This part carries everything in a spring-closed air gripper. Y runs forward from the barrel joint, X along the jaws' travel, Z along the pivots.

- Barrel, behind Y 0: 32 mm bore, four M4 screws on 28 (X) x 36 mm, airtight.
- Rod: 14 mm, 13 mm stroke, in an 18 x 6 mm bush and a 14 x 20 x 4 mm seal. Its 17 mm head has flats 14.8 mm apart, facing Z, and mustn't turn.
- Spring round the rod: 25.2 mm across, 114 N.
- Cushion: a 29.4 x 2 mm rubber ring, glued in ahead of the piston with its rear face at Y -8.4, ends the opening stroke.
- Levers: hubs 17 x 13.2 mm on 8 mm shafts at X ±16.5, Y 28; up to 660 N each. They enter from the front and slide sideways onto the rod's pin. M28 x 1 caps close the pivots from +Z.
- Two 7 mm rails on Y 47.5, at Z ±10.2, five M2 screws each, every 15 mm: X -27 to 33 at +Z, X -33 to 27 at -Z.
- Side covers, 39.9 mm high, at X ±36; front at Y 65. Each has four M4 screws, on 19.5 (Y) x 20 mm about Y 27.7, and a 4 mm dowel at Y 27.7: Z 12 at +X, Z -12 at -X.
- Customers' brackets: two M6, 40 mm apart, on faces 56 mm apart.

Dusty workshops; 400 a year.

Rod, barrel, pivots and rails must line up, so one block of 6061-T6 holds them all. It's turned from bar, then milled, with no tooling to pay back at 400 a year. Hard anodising protects the walls that the lever hubs rub on.

A 31.95 mm spigot with an O-ring groove centres and seals the barrel. Behind the bush, one stepped bore takes the seal and the spring.

The well for the rod's head is 15 mm wide, so the 14.8 mm flats can't turn. The lever pocket is 13.4 mm wide, 0.2 mm more than a hub, and 68 mm long, so that a lever can go down beside the rod and then slide onto its pin.

The rails' bed is 27.4 mm wide. Its two shoulders line up the rails' outer sides. At the sides, milling leaves four lips of the 88 mm turned diameter, 40 mm apart, which locate the covers. The flange has two flats 56 mm apart, with M6 threads 10 mm deep.

The model, in CadQuery:

```python
"""Housing."""

from math import radians, tan
import cadquery as cq

PITCH = {2: 0.4, 3: 0.5, 4: 0.7, 5: 0.8, 6: 1.0}  # ISO 261 coarse threads
DRILL_POINT = 140
RUN_OUT = 1.6  # pitches of plain hole under a thread
REAM_STOCK, REAM_RUN_OUT = 0.2, 0.7
EDGE = 0.3
LEAD_IN = 0.5
SEAL_LEAD, SEAL_RAMP = 1.2, 0.45  # the 20 degree ramp that a seal passes: length, rise
GLAND_DEPTH = 1.2
GLAND_WIDTH = 2
STATIC_FIT = 0.05
PRESS_FIT = 0.02
BORE = 32
BARREL_L = 57
TIE_PATTERN = (28, 36)
TIE_M = 4
TIE_THREAD = 8.8
MOUNT_M = 6
RING_DEPTH = 2
RING_T = 1.5
REAR_Y = -BARREL_L
COVER_T = 6
NOSE_L = 1.5
PAD_D = 29.6
PAD_T = 2
PAD_SINK = 1.7
COVER_Y = REAR_Y + RING_DEPTH + RING_T
REAR_PAD_Y = COVER_Y + COVER_T + NOSE_L - PAD_SINK
STROKE = 13
PISTON_L = 11
HOLDER_L = 16
HOLDER_FLOOR = 1.5
HOLDER_SINK = 2.7
PISTON_Y = REAR_PAD_Y + PAD_T
MAGNET_Y = PISTON_Y + PISTON_L
HOLDER_Y = MAGNET_Y - HOLDER_SINK
SPRING_FITTED = 38.5
SPRING_POCKET_D = 25.8
SPRING_SEAT_T = 1
SEAT_NOSE_L = 1.5
ROD_SEAL_D = 20
ROD_GLAND_L = 4.3
BUSH_D = 18
BUSH_L = 6
ROD_HOLE_D = 14.5
SPRING_Y = HOLDER_Y + HOLDER_FLOOR
GLAND_Y = SPRING_Y + SPRING_FITTED + SPRING_SEAT_T
BUSH_Y = GLAND_Y + SEAT_NOSE_L + ROD_GLAND_L
FRONT_PAD_Y = HOLDER_Y + HOLDER_L + STROKE
SPIGOT_Y = FRONT_PAD_Y + PAD_T - PAD_SINK
SPIGOT_GROOVE_Y = -4.5
FLANGE_D, FLANGE_FLATS, FLANGE_T, FLANGE_STEP_Y, FLANGE_FILLET = 74, 56, 13, 11.5, 1
FLANGE_HOLES, FLANGE_HOLE_Y, FLANGE_THREAD = 40, 6.3, 10
BODY_D, BODY_W, BODY_T, LIP_Y, FRONT_Y = 88, 72, 50, 23.5, 65
SLOT_W, SLOT_Y, RAIL_Y = 40, 48.5, 47.5  # the jaws' slot, and the rails' bed in its floor
POCKET_L, POCKET_W, POCKET_R, POCKET_Y = 68, 13.4, 5.5, 19.2  # long enough to lower a lever beside the rod and slide it on; its floor and walls then hold the hub
WELL_L, WELL_W, WELL_Y = 30, 15, 16.4  # for the rod's head and the forks
PIVOT_X, PIVOT_Y = 16.5, 28
CAP_D = 28
CAP_PITCH = 1
CAP_SINK = 0.4
CAP_THREAD_L = 4.6
CAP_SHOULDER_Z = 15.5
CAP_BOSS_D = 15
CAP_TAP_DEPTH = CAP_SINK + CAP_THREAD_L + 2.8 * CAP_PITCH  # the tap's lead lies below the seated cap's thread
SHAFT_D = 8
PIVOT_SEAT = 7.6
CAP_Z = POCKET_W / 2
GUIDE_M = 2
RAIL_W = 7
RAIL_PITCH = 15
RAIL_EDGE = 0.2
RAIL_Z = 10.2
RAIL_FIRST_X = -27
RAIL_SCREWS = 5
RAIL_THREAD = 4.2
RAIL_HOLES = [RAIL_FIRST_X + k * RAIL_PITCH for k in range(RAIL_SCREWS)]
BLOCK_T = 12
BLOCK_M = 4
BLOCK_PATTERN = (19.5, 20)
BLOCK_SCREW_Y = 27.7
BLOCK_THREAD = 9.7
DOWEL_D, DOWEL_L, DOWEL_Z = 4, 10, 12


def point_length(d):
    """Height of the cone that a drill leaves."""
    return d / 2 / tan(radians(DRILL_POINT / 2))


def turned(outline, plane="XZ"):
    """A solid of revolution about the plane's upright axis from (radius, height) corners."""
    return cq.Workplane(plane).polyline(outline).close().revolve(360, (0, 0, 0), (0, 1, 0))


def blind_hole(d, depth, drill, drilled, mouth):
    """A chamfered hole down from z = 0, with the rest of its pilot hole below."""
    return turned([(0, 0), (d / 2 + mouth, 0), (d / 2, -mouth), (d / 2, -depth), (drill / 2, -depth), (drill / 2, -drilled), (0, -drilled - point_length(drill))])


def tapped_hole(m, depth, mouth=EDGE):
    return blind_hole(m, depth, m - PITCH[m], depth + RUN_OUT * PITCH[m], mouth)


def reamed_hole(d, depth):
    return blind_hole(d, depth, round(d, 1) - REAM_STOCK, depth + REAM_RUN_OUT, EDGE)


def placed(tool, points):
    """Copies of a tool at the points of a workplane."""
    return points.eachpoint(lambda loc: tool.val().moved(loc), True)


def face_at(origin, normal, x_dir):
    return cq.Workplane(cq.Plane(origin, x_dir, normal))


def across(y):
    """The plane square to the cylinder at station y, seen from the rear."""
    return cq.Workplane("XZ", origin=(0, y, 0))


def rounded(length, width, radius):
    return cq.Sketch().rect(length, width).vertices().fillet(radius)


spigot, groove = (BORE - STATIC_FIT) / 2, BORE / 2 - GLAND_DEPTH
pocket, gland, bush, pad_y = SPRING_POCKET_D / 2, ROD_SEAL_D / 2, BUSH_D / 2, SPIGOT_Y + PAD_SINK
rod_way = turned([(0, SPIGOT_Y), (PAD_D / 2, SPIGOT_Y), (PAD_D / 2, pad_y), (pocket + EDGE, pad_y), (pocket, pad_y + EDGE), (pocket, GLAND_Y),
                  (gland + SEAL_RAMP, GLAND_Y), (gland, GLAND_Y + SEAL_LEAD), (gland, BUSH_Y), (bush + EDGE, BUSH_Y), (bush, BUSH_Y + EDGE),
                  (bush, BUSH_Y + BUSH_L), (ROD_HOLE_D / 2, BUSH_Y + BUSH_L), (ROD_HOLE_D / 2, WELL_Y + 1), (0, WELL_Y + 1)], "XY")
top, cap, core, boss = BODY_T / 2, CAP_D / 2, (CAP_D - CAP_PITCH) / 2, CAP_BOSS_D / 2
cap_bore = turned([(0, top), (cap + EDGE, top), (cap, top - EDGE), (cap, top - CAP_TAP_DEPTH), (core, top - CAP_TAP_DEPTH), (core, CAP_SHOULDER_Z),
                   (boss + LEAD_IN, CAP_SHOULDER_Z), (boss, CAP_SHOULDER_Z - LEAD_IN), (boss, 0), (0, 0)])

# Flange with two mounting flats
housing = (
    across(0)
    .circle(FLANGE_D / 2)
    .extrude(-FLANGE_STEP_Y)
    .intersect(cq.Workplane().box(BODY_D, BODY_D, FLANGE_FLATS))
    .faces("<Y").edges().chamfer(LEAD_IN)
    .edges("|X and >Y").chamfer(LEAD_IN)
)
# Turned body, and the spigot that centres the barrel
body = (
    cq.Workplane("XY")
    .moveTo(0, FLANGE_STEP_Y)
    .lineTo(FLANGE_D / 2, FLANGE_STEP_Y)
    .lineTo(FLANGE_D / 2, FLANGE_T - FLANGE_FILLET)
    .tangentArcPoint((FLANGE_D / 2 + FLANGE_FILLET, FLANGE_T), relative=False)
    .lineTo(BODY_D / 2, FLANGE_T)
    .lineTo(BODY_D / 2, FRONT_Y - EDGE)
    .lineTo(BODY_D / 2 - EDGE, FRONT_Y)
    .lineTo(0, FRONT_Y)
    .close()
    .revolve(360, (0, 0, 0), (0, 1, 0))
)
housing = housing.union(body).union(
    turned([(0, SPIGOT_Y), (spigot - SEAL_RAMP, SPIGOT_Y), (spigot, SPIGOT_Y + SEAL_LEAD), (spigot, SPIGOT_GROOVE_Y), (groove, SPIGOT_GROOVE_Y),
            (groove, SPIGOT_GROOVE_Y + GLAND_WIDTH), (spigot, SPIGOT_GROOVE_Y + GLAND_WIDTH), (spigot, 0), (0, 0)], "XY"))
# Top and bottom faces; the sides, which leave four lips for the side blocks
housing = housing.cut(
    across(FLANGE_STEP_Y)
    .rect(BODY_D + 2, BODY_D + 2)
    .rect(BODY_W, BODY_T)
    .extrude(FLANGE_STEP_Y - LIP_Y)
)
housing = housing.cut(
    across(LIP_Y)
    .rarray(1, BODY_T + BODY_D, 1, 2).rect(BODY_D + 2, BODY_D)
    .rarray(BODY_W + BLOCK_T, 1, 2, 1).rect(BLOCK_T, SLOT_W)
    .extrude(LIP_Y - FRONT_Y)
)
# The broken edges at the rear corners of the top and bottom faces
housing = housing.edges("%LINE").filter(
    lambda e: abs(abs(e.Center().z) - top) < 0.01
    and abs(e.Center().x) > FLANGE_FLATS / 2
    and FLANGE_T - 0.01 < e.Center().y < LIP_Y - 0.01
).chamfer(EDGE)
# Slot for the jaws, bed whose two shoulders line up the rails, pocket for the levers and well for the rod's head
for mouth_y, floor_y, width in ((FRONT_Y, SLOT_Y, SLOT_W), (SLOT_Y, RAIL_Y, 2 * RAIL_Z + RAIL_W)):
    half = width / 2
    housing = housing.cut(
        cq.Workplane("YZ")
        .polyline([(floor_y, -half), (mouth_y - EDGE, -half), (mouth_y + EDGE, -half - 2 * EDGE),
                   (mouth_y + EDGE, half + 2 * EDGE), (mouth_y - EDGE, half), (floor_y, half)])
        .close()
        .extrude(BODY_D, both=True)
    )
for length, width, floor_y in ((POCKET_L, POCKET_W, POCKET_Y), (WELL_L, WELL_W, WELL_Y)):
    housing = housing.cut(across(RAIL_Y).placeSketch(rounded(length, width, POCKET_R)).extrude(RAIL_Y - floor_y))
    housing = housing.cut(
        across(RAIL_Y)
        .placeSketch(rounded(length + 2 * EDGE, width + 2 * EDGE, POCKET_R + EDGE))
        .extrude(EDGE, taper=45)
    )
rail_points = [(side * x, side * -RAIL_Z) for side in (1, -1) for x in RAIL_HOLES]
housing = housing.cut(placed(tapped_hole(GUIDE_M, RAIL_THREAD, RAIL_EDGE),
                             face_at((0, RAIL_Y, 0), (0, 1, 0), (1, 0, 0)).pushPoints(rail_points)))
housing = housing.cut(rod_way)
housing = housing.cut(placed(cap_bore, cq.Workplane("XY", origin=(0, PIVOT_Y, 0)).rarray(2 * PIVOT_X, 1, 2, 1)))
housing = housing.cut(placed(reamed_hole(SHAFT_D, PIVOT_SEAT),
                             cq.Workplane("XY", origin=(0, PIVOT_Y, -CAP_Z)).rarray(2 * PIVOT_X, 1, 2, 1)))
housing = housing.cut(placed(tapped_hole(TIE_M, TIE_THREAD), across(0).rarray(*TIE_PATTERN, 2, 2)))
# Mounting holes and the side blocks' holes
for side in (1, -1):
    flat = face_at((0, FLANGE_HOLE_Y, side * FLANGE_FLATS / 2), (0, 0, side), (1, 0, 0))
    housing = housing.cut(placed(tapped_hole(MOUNT_M, FLANGE_THREAD, LEAD_IN), flat.rarray(FLANGE_HOLES, 1, 2, 1)))
    block_face = face_at((side * BODY_W / 2, BLOCK_SCREW_Y, 0), (side, 0, 0), (0, 1, 0))
    housing = housing.cut(placed(reamed_hole(DOWEL_D - PRESS_FIT, DOWEL_L / 2), block_face.pushPoints([(0, DOWEL_Z)])))
    housing = housing.cut(placed(tapped_hole(BLOCK_M, BLOCK_THREAD), block_face.rarray(*BLOCK_PATTERN, 2, 2)))

result = housing
```
